Inside a drone's camera ball, something must hang from the pan shaft and hold the tilting camera at both sides. That is this part, 120 a year.

Datum: the crossing of pan and tilt axes; z up, y along the tilt axis, x aft.
- Pan shaft: flange face at z 31, 30 mm across, with a 13.96 mm pilot 3 mm long and four M2.5 threads on a 22 mm circle at 45°.
- Tilt axis: a 7.96 mm pin at the right and a 7.96 mm bush at the left, both bonded, in line.
- Tilt motor: 28 mm across, seated at y −36, with two M2.5 threads at z ±9.
- The camera's cradle sweeps a 24.2 mm radius. The lens reaches 41.5 mm and swings forward to 30° above level.
- The ball's shell closes round at 47.6 mm radius. Up to z 6 its ribs seat on the legs, with room for 28.2 mm of width and 80.1 mm over their outer faces.

The tilting parts and shell weigh 0.25 kg. Landing gives 43 g, 105 N in all.

The shape asked for is a bridge with two legs, which is what a channel section already is. I saw a 28 mm length off 80 mm aluminium channel with 4 mm walls, so no bending or welding can pull the legs out of line. Extruded channel can be half a millimetre over its 80 mm, though, and the shell's ribs leave only 0.1. Where it is wider, I mill both legs' outer faces equally, down to 80 mm, before drilling.

The legs' ends are milled round about the tilt axis at 14 mm radius, which covers the motor's seat and stays inside the shell. The two 8 mm holes are reamed in line, because pin and bush set the camera's axis.

The web's underside is at z 27, so the cradle clears it by 2.8 mm. At full tilt the lens rises past that height only from about 25 mm ahead of the axis; the web ends at 14.

A 14 mm hole fits the shaft's pilot. Its four screws and the motor's two are countersunk flush.

On landing each leg pushes up with 52 N, 23 mm beyond the flange: 1,200 ÷ 75 = 16 N/mm².

The part in CadQuery (millimetres):

```python
"""Fork."""

import cadquery as cq

FORK_W, FORK_SPAN, FORK_T, FORK_TOP = 28, 80, 4, 31
STATOR_SCREW = 9
TILT_PIN_D = 8
SHAFT_PILOT = 14
SHAFT_PCD = 22
HEADS = {"ISO4762": {2: (3.8, 2), 3: (5.5, 3)}, "ISO7380": {2.5: (4.7, 1.3), 3: (5.7, 1.65)}, "ISO10642": {2.5: (5.6, 1.55), 3: (6.72, 1.86)},
         "TAPPING": {2.2: (4.2, 1.8)}}
CLEARANCE = {2: 2.4, 2.2: 2.6, 2.5: 2.9, 3: 3.4}
HANDS = (-1, 1)  # left, right


def stirrup(width, span, thick, top):
    """A length of channel whose legs end round about the tilt axis."""
    channel = (
        cq.Workplane("XZ")
        .moveTo(-width / 2, top)
        .lineTo(-width / 2, 0)
        .threePointArc((0, -width / 2), (width / 2, 0))
        .lineTo(width / 2, top)
        .close()
        .extrude(span / 2, both=True)
    )
    inside = cq.Workplane("XY", origin=(0, 0, top - thick)).rect(width, span - 2 * thick).extrude(-100)
    return channel.cut(inside)


sunk = HEADS["ISO10642"][2.5][0]
top_face = cq.Workplane("XY", origin=(0, 0, FORK_TOP))
underside = cq.Workplane(cq.Plane(origin=(0, 0, FORK_TOP - FORK_T), xDir=(1, 0, 0), normal=(0, 0, -1)))
leg_face = cq.Workplane("XZ", origin=(0, -FORK_SPAN / 2, 0))

fork = (
    stirrup(FORK_W, FORK_SPAN, FORK_T, FORK_TOP)
    .copyWorkplane(top_face)
    .pushPoints([(0, 0)])
    .hole(SHAFT_PILOT, FORK_T)
    .copyWorkplane(underside)
    .polarArray(SHAFT_PCD / 2, 45, 360, 4)
    .cskHole(CLEARANCE[2.5], sunk, 90, FORK_T)
    .copyWorkplane(leg_face)
    .pushPoints([(0, 0)])
    .hole(TILT_PIN_D, FORK_SPAN)
    .copyWorkplane(leg_face)
    .pushPoints([(0, way * STATOR_SCREW) for way in HANDS])
    .cskHole(CLEARANCE[2.5], sunk, 90, FORK_T)
)

result = fork
```
